Design the tie that joins the two uprights of a plate-loaded gym machine at about 670 mm above the floor. It sits between two steel end plates, 75 mm wide and 155 mm long, whose faces are 540 mm apart at the tie's middle line. In plan each face closes by 9° toward the rear, and the plates lean back 9° with the uprights. Each plate has bolts 60 mm above and below its centre, with 24 mm washers on the tie's side. Plates hung outboard bend each upright outward with up to 660 Nm; count all of it on this tie. Yearly need: 300, for indoor use.

The load is a steady bending moment along the whole tie, so one plain section from end to end suits it. Square tube 50 × 50 × 2 in S235 has a modulus of about 5.2 cm³ at its vent hole, and 660 Nm gives about 130 MPa, little more than half of yield.

A 50 mm square leaves about 9 mm of plate on each side for the weld, even with the plate leaning 9° behind it. It also stays well clear of the washers above and below. Both ends are sawn to a 9° mitre, so the end plates lie flat on the uprights. The welded tube is closed, so it gets one 6 mm vent in its underside before powder coating.

CAD program (CadQuery, mm):

```python
"""Lower tie, about its middle: z runs along it, x points down and y to the machine's front."""

from math import cos, radians, sin, tan
import cadquery as cq

NARROW, CORNER = 50, 5  # frame tube
WALL, THIN_WALL = 3, 2
HALF = NARROW / 2
PLATE = 6
VENT = 6  # lets the air out of a tube that is welded shut
RAIL_Y, SPLAY = -425, 9  # the rails close toward the rear
UPRIGHT_AT, UPRIGHT_LEAN = 705, 9
TIE_AT = 585


def tand(angle):
    return tan(radians(angle))


# The ends butt on the plates of the splayed uprights
seat_x = UPRIGHT_AT + TIE_AT * sin(radians(UPRIGHT_LEAN))  # along the rail
start = RAIL_Y + seat_x * sin(radians(SPLAY)) + (HALF + PLATE) * cos(radians(SPLAY))
end = -start
bevel = HALF * tand(SPLAY)

tube = (
    cq.Workplane("YZ")
    .polyline([
        (-HALF, start + bevel),
        (HALF, start - bevel),
        (HALF, end + bevel),
        (-HALF, end - bevel),
    ])
    .close()
    .extrude(HALF, both=True)
    .edges("|Z")
    .fillet(CORNER)
)

bore = (
    cq.Workplane("XY")
    .box(NARROW - 2 * THIN_WALL, NARROW - 2 * THIN_WALL, 2 * (end + NARROW))
    .edges("|Z")
    .fillet(CORNER - THIN_WALL)
)

vent = cq.Workplane("YZ", origin=(HALF, 0, 0)).circle(VENT / 2).extrude(-2 * WALL)

result = tube.cut(bore).cut(vent)
```
